- Protects the wires that run through a robot joint's hollow steel shaft.
- The shaft is 157 mm long with a Ø17 bore and turns up to 360° either way. Its wires twist and rub inside.
- Two 3.4 mm wires and one 3.5 mm cable pass through. The cable is threaded with its plug on, 12 × 4.3 mm across.
- A bearing and an encoder ring, both of 20 mm bore, are later slid over one end of the shaft, so nothing may stand out past that diameter.
- The wires leave both ends at an angle, so the shaft's edges must be covered.
- It must not creep out over years of use. 0 to 50 °C.
- Quantity: 1000 a year.

Wires that twist against a steel edge wear through, so the shaft gets a smooth lining of acetal, which slides well and is sold as tube. A sawn length needs no mould, only a heated punch for its ends and a simple extrusion die: stock acetal tube is mostly thicker, so one with a 0.5 mm wall is extruded to order.

The plug decides the bore. Its diagonal is √(12² + 4.3²) = 12.7 mm, and the sleeve's bore is 15 mm. With a 0.5 mm wall the sleeve is Ø16 outside and slips easily into the Ø17 shaft.

Both ends are staked hot into a flare of Ø18.4, 0.8 mm long. The flares cover the shaft's inner edges and lock the sleeve lengthwise without glue. They stay under 20 mm, so the bearing and encoder ring still pass over. The inner edges are chamfered by 0.3 mm where the wires turn out.

The part in build123d (millimetres):

```python
"""Shoulder bore sleeve."""

import math
from dataclasses import dataclass
from functools import cache
from build123d import *

SEAM_SLANT = 25
RUNNING_GAP = 0.5
BAND_THICKNESS = 1.5
LIP_HEIGHT, LIP_WIDTH = 2, 1.5  # of the output flange
SLIDE_RING_WIDTH = 2
SEAL_WIDTH = 4
TRACK_STEP = 0.1
TUBE_COLLAR = 1
WASHER_GAP = 1.2
BEARING_LIP = 1.5
TIP_GAP = 1
SLEEVE_WALL, FLARE, FLARE_HEIGHT = 0.5, 0.7, 0.8
CARRIER_POCKET, CARRIER_WEB = 8, 5
ENCODER_RING, ENCODER_GAP, READER = 4, 0.5, 3
STANDOFF = 12
BOARD = 1.6
PAD_ROOM = 1.2
BUS_CABLE = 3.5
SIGNAL_WIRE = 2
BEND = 3  # diameters


@dataclass(frozen=True)
class Bearing:
    name: str
    d: float
    D: float
    width: float
    grams: float

    @property
    def split(self):
        return (self.d + 0.32 * (self.D - self.d)) / 2


@dataclass(frozen=True)
class Screws:
    size: float
    length: float
    count: int
    circle: float = 0  # radius

    @property
    def angles(self):
        return [(k + 0.5) * 360 / self.count for k in range(self.count)]


@dataclass(frozen=True)
class Plug:
    """A keyed plug, mated with its header.."""

    name: str
    what: str
    finish: str
    grams: float
    width: float
    depth: float  # along the board's radius
    height: float
    poles: int = 0  # of those whose pins are drilled for
    pitch: float = 0
    plus: int = 0  # of a shaft plug: its 48 V pole lies toward +y or -y of the joint

    pins = property(lambda p: [(k - (p.poles - 1) / 2) * p.pitch for k in range(p.poles)])


@dataclass(frozen=True)
class Rear:
    """What stands behind the motor, in radii."""

    name: str
    bearing: Bearing
    support: Bearing
    rotor_seat: float
    hub: float
    hub_flats: float
    ring_seat: float
    brake: float
    brake_height: float
    brake_name: str
    brake_torque: float  # through the gear, it stays under the reducer's momentary limit
    bolts: Screws
    pocket: float
    ring: float
    reader_screws: float
    posts: float
    plugs: float
    power_plug: Plug
    shaft_plug: Plug
    motor_plug: Plug
    tube: float
    tube_collar: float  # seats on the flange
    tube_seat_length: float
    tube_bore: float
    sleeve: float
    bundle: float  # across the harness, as a P-clip grips it

    carrier = property(lambda r: r.brake + 2)
    web = property(lambda r: r.brake_height + CARRIER_POCKET)
    deck = property(lambda r: r.web + CARRIER_WEB)
    shaft_end = property(lambda r: r.brake_height + ENCODER_GAP + ENCODER_RING)
    output_ring = property(lambda r: r.deck + READER + ENCODER_GAP)
    tube_end = property(lambda r: r.output_ring + ENCODER_RING + 1)
    power_board = property(lambda r: r.deck + STANDOFF)
    heat_boss = property(lambda r: r.power_board - PAD_ROOM)
    control_board = property(lambda r: r.power_board + BOARD + STANDOFF)
    power_radius = property(lambda r: r.plugs + 3.5)
    control_radius = property(lambda r: r.plugs + 1.5)
    signal_mouth = property(lambda r: r.plugs - BEND * SIGNAL_WIRE - 2)
    bus_mouth = property(lambda r: r.plugs - BEND * BUS_CABLE - 0.5)


@dataclass(frozen=True)
class Cap:
    rows: tuple  # height, half width, squareness
    top: float
    edge: float
    dish: float
    dish_depth: float
    pillar: float = 0
    dish_squareness: float = 2.22

    floor = property(lambda c: c.top - c.dish_depth)
    dish_floor = property(lambda c: c.dish - 0.8 * c.dish_depth)


@dataclass(frozen=True)
class Joint:
    """One size of joint. Radii, and heights along its axis."""

    name: str
    radius: float
    face: float
    port: float
    blend: float
    seam: float
    cap: Cap
    band: float
    # the inside
    wall: float
    spigot: float
    spigot_length: float
    collar_screws: Screws
    gear: int
    ratio: int
    bore: float
    reducer_height: float
    race: float
    spline: float
    spline_width: float
    flexspline: float
    main_screws: Screws
    output_screws: Screws
    cam_screws: Screws
    cord: float
    spline_o_ring: float  # bore, across
    brim_o_ring: float
    nose: float
    nose_lead: float  # off the tip, as DIN 3760 asks of a shaft that enters a seal lip first
    nose_seal: float
    well: float  # in the flange, for that tip
    shaft_bore: float
    front: Bearing
    washer: float  # thickness; it only takes up the bearings' play, and the rear bearing takes the wave generator's thrust
    washer_height: float  # free
    front_seal: float
    plate: float
    case_flange: float
    case: float
    ledge: float
    ledge_height: float
    stator: float
    air_gap: float
    stack: float
    winding: float
    watts: int
    phase_wire: float
    lead_slot: float  # width
    rear: Rear
    rated: float  # the reducer's limit for the average torque
    peak: float  # its limit for repeated peaks

    collar = property(lambda s: s.radius - BAND_THICKNESS)
    screw_drop = property(lambda s: 1.5 * s.collar_screws.size)
    collar_end = property(lambda s: s.face - RUNNING_GAP)
    mouth = property(lambda s: s.spigot + LIP_WIDTH + SLIDE_RING_WIDTH)
    flange_top = property(lambda s: s.collar_end + LIP_HEIGHT)
    flange_face = property(lambda s: s.collar_end - s.spigot_length)
    bearing_face = property(lambda s: s.flange_top + 0.5 + s.main_screws.size)
    spline_face = property(lambda s: s.bearing_face - 1 - s.spline_width)
    seal_floor = property(lambda s: s.spline_face - 1 - SEAL_WIDTH)
    well_floor = property(lambda s: s.seal_floor - s.well)
    hub_face = property(lambda s: s.well_floor - s.rear.tube_seat_length)
    tip = property(lambda s: s.well_floor + TUBE_COLLAR * (s.rear.tube_collar > s.shaft_bore) + TIP_GAP)
    track = property(lambda s: s.front.d / 2 - TRACK_STEP)
    cam_seat = property(lambda s: s.bearing_face - 1)
    cam_web = property(lambda s: s.cam_screws.length - 2 * s.cam_screws.size)
    brim = property(lambda s: s.bearing_face + s.reducer_height)
    plate_top = property(lambda s: s.brim + s.plate)
    washer_seat = property(lambda s: s.plate_top - s.front.width - WASHER_GAP)
    plate_nose = property(lambda s: s.washer_seat - 1.5 - SEAL_WIDTH)
    shoulder = property(lambda s: s.plate_top + s.case_flange)
    ledge_top = property(lambda s: s.shoulder + s.ledge_height)
    stack_start = property(lambda s: s.plate_top + 1 + s.winding)
    stack_end = property(lambda s: s.stack_start + s.stack)
    case_floor = property(lambda s: s.stack_end + s.winding + 1.5)
    bearing_seat = property(lambda s: s.case_floor + BEARING_LIP)
    brake_seat = property(lambda s: s.bearing_seat + s.rear.bearing.width)
    clip_height = property(lambda s: (s.case_floor + s.brake_seat) / 2)
    lead_exit = property(lambda s: min(s.rear.plugs, s.stator - 4.5))
    lead_floor = property(lambda s: s.case_floor - 0.5)
    pillar_foot = property(lambda s: s.brake_seat + s.rear.control_board + BOARD)
    seam_plane = property(lambda s: Plane(origin=(0, 0, s.seam)).rotated((0, -SEAM_SLANT, 0)))


BLACK_PLUG = "black plastic"
ARM_POWER_PLUG = Plug("Arm power plug", "Mega-Fit latched plug and header, single row, 2 poles, 26 A", BLACK_PLUG, 5, 12.5, 8.6, 24, 2, 5.7)
ARM_SHAFT_PLUG = Plug("Arm shaft power plug", "Mega-Fit latched plug and side-entry header, single row, 2 poles, 26 A", BLACK_PLUG, 6, 12.5, 33, 10.5, 2, 5.7, plus=1)
ARM_MOTOR_PLUG = Plug("Arm motor plug", "Mega-Fit latched plug and header, single row, 3 poles, 26 A", BLACK_PLUG, 7, 18.2, 8.6, 24, 3, 5.7)
ARM_REAR = Rear("Arm", Bearing("6807", 35, 47, 7, 28), Bearing("6704", 20, 27, 4, 6), rotor_seat=19.25, hub=17, hub_flats=31, ring_seat=15,
                brake=40, brake_height=16, brake_name="Arm", brake_torque=5, bolts=Screws(4, 35, 3, 35.5), pocket=31, ring=24, reader_screws=27.5, posts=34,
                plugs=47, power_plug=ARM_POWER_PLUG, shaft_plug=ARM_SHAFT_PLUG, motor_plug=ARM_MOTOR_PLUG,
                tube=11, tube_collar=11, tube_seat_length=7, tube_bore=8.5, sleeve=8, bundle=7)
SHOULDER = Joint("Shoulder", radius=76.5, face=-85.5, port=96.5, blend=8, seam=61, band=10.5,
                 cap=Cap(((-85.5, 76.5, 2), (-15, 79, 2), (40, 76.5, 2.05), (104, 68, 2.22)), top=110.5, edge=11, dish=51, dish_depth=4, pillar=30),
                 wall=5, spigot=70.5, spigot_length=15, collar_screws=Screws(4, 12, 32),
                 gear=32, ratio=120, bore=71, reducer_height=30, race=57, spline=55, spline_width=14, flexspline=41,
                 main_screws=Screws(5, 50, 12, 66), output_screws=Screws(5, 30, 16, 50), cam_screws=Screws(4, 16, 6, 21.5),
                 cord=1.5, spline_o_ring=88, brim_o_ring=120, nose=17.5, nose_lead=1.5, nose_seal=21, well=2.5,
                 shaft_bore=12.5, front=Bearing("6810", 50, 65, 7, 50), washer=0.6, washer_height=1.8, front_seal=29,
                 plate=5, case_flange=6, case=56, ledge=60, ledge_height=11, stator=52, air_gap=32, stack=30, winding=7, watts=1000, phase_wire=3.4,
                 lead_slot=12, rear=ARM_REAR, rated=281, peak=459)


def corners(profile):
    """The points of a half section (r, z); a third number is a chamfer at that corner."""
    out = []
    for before, (r, z, *chamfer), after in zip([profile[-1], *profile], profile, [*profile[1:], profile[0]]):
        for other in (before, after) if chamfer else ():
            share = chamfer[0] / math.dist((r, z), other[:2])
            out.append((r + (other[0] - r) * share, z + (other[1] - z) * share))
        out += [] if chamfer else [(r, z)]
    return out


def half_section(profile):
    return Face(Wire.make_polygon([(r, 0, z) for r, z in corners(profile)]))


def revolved(profile):
    with BuildPart() as piece:
        revolve(half_section(profile), Axis.Z)
    return piece.part


def sleeve_profile(s):
    """Both ends are staked hot over the hollow shaft. The cable's plug passes its bore; the two wires' Mega-Fit contacts are pushed into their plug after threading."""
    outer, flare, z0, z1 = s.rear.sleeve, s.rear.tube_bore + FLARE, s.hub_face, s.brake_seat + s.rear.tube_end
    return [(outer - SLEEVE_WALL, z0 - FLARE_HEIGHT, 0.3), (flare, z0 - FLARE_HEIGHT), (flare, z0), (outer, z0),
            (outer, z1), (flare, z1), (flare, z1 + FLARE_HEIGHT), (outer - SLEEVE_WALL, z1 + FLARE_HEIGHT, 0.3)]


@cache
def make_sleeve(s):
    return revolved(sleeve_profile(s))


result = make_sleeve(SHOULDER)
```
